Each of these strips joins two opposite motors of a small quadcopter, and 1,200 are needed a year. Measure x along the frame's diagonal from its centre, y outward from that diagonal, and z up from the underside of the bottom plate. The motor clamps hold the strip in slots at x = ±67 mm, y = 6.35 mm, turned 16.5° toward the diagonal; their plates fill z = 0 to 1 and 5 to 6 mm. At x = 17.25 mm, y = 17.25 mm the strip must pass over a 1.5 mm thick neighbour that, with its foot in the bottom plate, fills z = 0 to 5 mm, 10.4° off square. At x = -17.25 mm another neighbour rests on it at z = 5 mm. Cell plates fill z = 0 to 1 and 14 to 15 mm. All plates have slots of 5.9 x 1.7 mm. Each end lifts with 1.5 N at full thrust, under a propeller whose wash should stay free, and must sit in its clamp without play.

To keep the wash free, the strip stands on edge: 1.5 mm thick and 4.0 mm high. Thrust gives 1.5 N x 50 mm / 4 mm³ = 19 MPa at the crossing, low for aluminium 7075-T6. One laser contour cuts the run and all its tabs.

The run climbs from the low crossing to the high one at full height, so neither crossing is notched. At the high one a 4.6 mm wide post reaches through both cell plates. Its foot is forked to straddle the neighbour. At this angle the neighbour takes up 1.8 mm, and the fork is 2.1 mm wide with a flared mouth.

The strip follows a 190 mm radius and then runs straight to its ends. Only half of that bow is rolled in. The clamps spring the rest, so each end presses on its slot with 5 N and cannot rattle. That costs 5 N x 51 mm / 1.5 mm³ = 170 MPa. The motor tabs stop 0.15 mm short of the clamp's outer faces, so that whatever seats there lies flat.

The model, in OpenSCAD:

```openscad
// Arm strip. Cut flat and rolled to a shallow bow. Drawn as it stands in the frame: sprung further, and held so by the motor plates.

$fn = 96;
eps = 0.01;

STRIP_T = 1.5;
PLATE = 1;
CELL = 13;  // between bottom and top plate
TOP_Z = PLATE + CELL;
DECK_Z = TOP_Z + PLATE;
ARM = 67;  // centre to motor
LEAD_IN = 0.3;  // on the tabs and the fork
CROSS = 17.25;  // the strips cross at (CROSS, CROSS) in their own axes
BOW_R = 190;  // an arc to each side, then straight
BOW_ANGLE = 16.5;
BOW_STEPS = 64;
BOW_CENTRE = CROSS - sqrt(pow(BOW_R, 2) - pow(CROSS, 2));
BOW_END = BOW_R * BOW_ANGLE * PI / 180;
CROSS_S = BOW_R * asin(CROSS / BOW_R) * PI / 180;
MOTOR_S = BOW_END + (ARM - BOW_R * sin(BOW_ANGLE)) / cos(BOW_ANGLE);
TIP_S = 80.5;
TIP_TAPER = 5.5;
TIP_HEIGHT = 2.2;
STRIP_H = 4;  // 3 N of thrust, shared by two strips, lifts a motor 0.25 mm, at 20 MPa; an arm with its motor rings at about 160 Hz
LOW_Z = PLATE + STRIP_H;  // top of the low run
HIGH_Z = TOP_Z - STRIP_H;  // underside of the high run
EDGE_BLEND = 12;
POST_BLEND = 3;
// place along the strip, height, corner radius
LOWER_EDGE = [[-9, PLATE, EDGE_BLEND], [9, HIGH_Z, EDGE_BLEND], [23, HIGH_Z, 0], [60, PLATE, EDGE_BLEND]];
UPPER_EDGE = [[60.5, LOW_Z, EDGE_BLEND], [23.5, TOP_Z, 0], [8, TOP_Z, EDGE_BLEND], [-10, LOW_Z, EDGE_BLEND]];
TAB = 4.6;
TAB_SHORT = 0.15;  // the motor tabs end inside their plates, so that foot and screw heads seat on the plates
FORK_W = 2.1;  // each strip's post straddles the next one's low run; they cross 10 degrees off square
MOTOR_Z = LOW_Z + PLATE;

// The strip's turn at s, in degrees.
function bow_turn(s) = max(-BOW_ANGLE, min(BOW_ANGLE, s / BOW_R * 180 / PI));

// The place on a strip's middle line at s, with x along the strip and y outward.
function bow(s, inward = 0) =
    let (a = bow_turn(s), straight = s - BOW_R * a * PI / 180, r = BOW_R - inward)
    [straight * cos(a) + r * sin(a), BOW_CENTRE - straight * sin(a) + r * cos(a)];

function along(s) = bow(s)[0] + (abs(s) == TIP_S ? 0.3 * sign(s) : 0);

// The corner p between its neighbours a and b, as an arc of radius r.
function round_corner(a, p, b, r, steps = 12) =
    r == 0 ? [p] :
    let (
        u = (a - p) / norm(a - p),
        v = (b - p) / norm(b - p),
        half = acos(u * v) / 2,
        centre = p + (u + v) / norm(u + v) * r / sin(half),
        from = p + u * r / tan(half) - centre,
        start = atan2(from[1], from[0]),
        sweep = sign(cross(p - a, b - p)) * (180 - 2 * half)
    )
    [for (i = [0:steps]) centre + r * [cos(start + sweep * i / steps), sin(start + sweep * i / steps)]];

// The strip's long edges, seen from the side.
module strip_side() {
    tip = [[TIP_S, PLATE, 0], [TIP_S, PLATE + TIP_HEIGHT, 0], [TIP_S - TIP_TAPER, LOW_Z, 0]];
    corners = concat(LOWER_EDGE, tip, UPPER_EDGE, [for (i = [2:-1:0]) [-tip[i][0], tip[i][1], 0]]);
    points = [for (c = corners) [along(c[0]), c[1]]];
    n = len(points);
    polygon([
        for (i = [0:n - 1])
            each round_corner(points[(i + n - 1) % n], points[i], points[(i + 1) % n], corners[i][2])
    ]);
}

// A tab of the given height, standing on the x axis, with chamfered corners.
module tab(height) {
    hull() {
        translate([-TAB / 2, LEAD_IN]) square([TAB, height - 2 * LEAD_IN]);
        translate([-TAB / 2 + LEAD_IN, 0]) square([TAB - 2 * LEAD_IN, height]);
    }
}

// The post at the high crossing: it reaches through both plates, and blends into the run.
module strip_post() {
    tab(DECK_Z);
    difference() {
        translate([-TAB / 2 - POST_BLEND, HIGH_Z - POST_BLEND])
            square([TAB + 2 * POST_BLEND, POST_BLEND + 1]);
        for (side = [-1, 1])
            translate([side * (TAB / 2 + POST_BLEND), HIGH_Z - POST_BLEND]) circle(POST_BLEND);
    }
}

// The slot in the post's foot, with a flared mouth. Its roof sits on the next strip.
module strip_fork() {
    half = [
        [FORK_W / 2 + LEAD_IN, -eps],
        [FORK_W / 2 + LEAD_IN, 0],
        [FORK_W / 2, LOW_Z / 2],
        [FORK_W / 2, LOW_Z]
    ];
    polygon(concat(half, [for (i = [3:-1:0]) [-half[i][0], half[i][1]]]));
}

// The tab at the low crossing, for the bottom plate.
module strip_foot() {
    tab(2 * PLATE);
}

// The tabs for a pair of motor plates.
module strip_tabs() {
    translate([0, TAB_SHORT]) tab(MOTOR_Z - 2 * TAB_SHORT);
}

// Stands a sketch up across the strip's thickness at s.
module across(s) {
    translate(bow(s))
        rotate([90, 0, -bow_turn(s)])
            linear_extrude(height = 2 * STRIP_T, center = true)
                children();
}

// The bowed strip, seen from above.
module plan() {
    stations = concat(
        [-TIP_S],
        [for (i = [0:BOW_STEPS]) BOW_END * (2 * i / BOW_STEPS - 1)],
        [TIP_S]
    );
    polygon(concat(
        [for (s = stations) bow(s, -STRIP_T / 2)],
        [for (i = [len(stations) - 1:-1:0]) bow(stations[i], STRIP_T / 2)]
    ));
}

intersection() {
    difference() {
        union() {
            rotate([90, 0, 0])
                linear_extrude(height = 4 * CROSS, center = true)
                    strip_side();
            across(-CROSS_S) strip_foot();
            across(CROSS_S) strip_post();
            for (s = [-MOTOR_S, MOTOR_S])
                across(s) strip_tabs();
        }
        across(CROSS_S) strip_fork();
    }
    translate([0, 0, -eps])
        linear_extrude(height = DECK_Z + 2 * eps)
            plan();
}
```
